This is the right-hand side plate of a model helicopter's rear pylon; its partner stands 19 mm away. Positions in mm: x aft from the mast axis, z up from the drive shaft's axis.

- M2.5 bolts: (±9.25, 72), (±9.25, 33.5), (−32, ±7.75); x −63.85 and −39.85, each at z −24 and −35.
- M2 screws: (−47.85, 56.5), (41.65, 27), (18.65, −14), (−30.35, −67), (−66.35, −67).
- 6 mm cross tube: (−59.85, −61.5).
- Servo, 23 × 11.4 along x: centre (−26.85, 63), 2.2 mm tapping screws 27.5 apart, each running on into a 3 mm ABS pad glued to the inner face.
- Driver access to a screw at (34.15, 54).
- A bracket sits on the top edge, which falls 10° aft from (24.3, 70); its 2.2 mm screw is at (31.3, 65).
- Gears stand 3.6 mm beyond the inner face at x ±9, z 8 to 15, and at x −15 to −8, z ±9. Their cross bolts sweep 2.7 mm beyond it at x ±8, z 18 to 23, and at x −23 to −18, z ±8.

The rotor lifts 8 N. A hard landing on one leg presses the cross tube against its hole with up to 290 N. Sixty a year.

The plate must hold many parts in line, and its loads are modest: the landing's 290 N on the tube's hole makes 290/(6 × 1.6) = 30 MPa. I use 1.6 mm glass-epoxy sheet, drilled and routed in one setting, so that all holes share a datum and no tooling is needed for sixty pieces.

The gears are wider than the gap between the plates, so one large window clears both and their cross bolts. Bolt holes are 2.7 mm, M2 screw holes 2.2 mm, the bracket screw's hole 2.4 mm and the tube's hole 6.15 mm. The servo drops into a 23.4 × 11.8 mm opening with 1.7 mm pilot holes at its ends. A slot of 18.5 × 7 mm lets the driver through to the other servo's horn.

The outline follows the outermost holes, about 117 mm long and 147 mm high, with 1.5 mm corner radii. Its upper rear edge slopes at 10° to seat the bracket.

The part in CadQuery (millimetres):

```python
"""Rear right plate, drawn flat.

x runs aft from the front mast, so this plate's own mast axis lies at x = SPAN; y is the height above the drive shaft's axis.
The outer face is z = 0.
"""

import cadquery as cq

M2_CLEAR = 2.2
M25_CLEAR = 2.7
TAPPING_PILOT = 1.7
SPAN = 514.35
PLATE_T = 1.6
REAR_TOP = 76
SPINE_Z = -29.5
BOLT_HIGH, BOLT_LOW = SPINE_Z + 5.5, SPINE_Z - 5.5
DECK_X = 24.3
DECK_DROP = 6
REAR_OUTLINE = [(444, -71), (486.5, -71), (560.5, 3), (560.5, 62), (557, 66.75), (SPAN + DECK_X, REAR_TOP - DECK_DROP),
                (SPAN + 13, REAR_TOP), (473, REAR_TOP), (461.5, 62), (461.5, -18.5), (444, -18.5)]
REAR_WINDOW = [(489, -15), (507, -15), (532, 11), (532, 28.5), (505, 28.5), (489, 12)]
ACCESS_SLOT = (18.5, 7)
REAR_SPACERS = [(466.5, 56.5), (556, 27), (533, -14), (484, -67), (448, -67)]
REAR_SPINE_BOLTS = [(x, z) for x in (450.5, 474.5) for z in (BOLT_HIGH, BOLT_LOW)]
BLOCK_T = 8
MAST_BOLT_X, SHAFT_BOLT_Z, SHAFT_BLOCK_X = 9.25, 7.75, 32
REAR_LOW_BLOCK = 33.5
REAR_BEAM = (454.5, -61.5)
ROD_D = 6
BRACKET_SCREW = (31.3, -11)
SERVO_L = 23
SERVO_W = 11.4
SERVO_SCREWS = 27.5
REAR_SERVOS = {"right": (487.5, 63), "elevator": (543, 54)}


def outline(points, radius):
    """A polygon with rounded corners."""
    return cq.Workplane("XY").polyline(points).close().extrude(PLATE_T).edges("|Z").fillet(radius)


def rounded_slot(centre, length, width, radius):
    return cq.Workplane("XY").center(*centre).rect(length, width).extrude(PLATE_T).edges("|Z").fillet(radius)


REAR_MAST_BOLTS = [(SPAN + s * MAST_BOLT_X, z) for z in (REAR_TOP - BLOCK_T / 2, REAR_LOW_BLOCK) for s in (-1, 1)]
SHAFT_BLOCK_BOLTS = [(SPAN - SHAFT_BLOCK_X, s * SHAFT_BOLT_Z) for s in (-1, 1)]
REAR_BOLTS = REAR_MAST_BOLTS + SHAFT_BLOCK_BOLTS + REAR_SPINE_BOLTS
BEAM_HOLE = ROD_D + 0.15

servo_x, servo_z = REAR_SERVOS["right"]
servo_screws = [(servo_x + s * SERVO_SCREWS / 2, servo_z) for s in (-1, 1)]

plate = (
    outline(REAR_OUTLINE, 1.5)
    .cut(outline(REAR_WINDOW, 2))
    .cut(rounded_slot(REAR_SERVOS["right"], SERVO_L + 0.4, SERVO_W + 0.4, 1))
    # a driver reaches the elevator horn through this slot
    .cut(rounded_slot(REAR_SERVOS["elevator"], *ACCESS_SLOT, 1.5))
)

holes = [
    (REAR_BOLTS, M25_CLEAR),
    (REAR_SPACERS, M2_CLEAR),
    ([(SPAN + BRACKET_SCREW[0], REAR_TOP + BRACKET_SCREW[1])], 2.4),
    (servo_screws, TAPPING_PILOT),
    ([REAR_BEAM], BEAM_HOLE),
]
for points, diameter in holes:
    plate = plate.cut(cq.Workplane("XY").pushPoints(points).circle(diameter / 2).extrude(PLATE_T))

result = plate
```
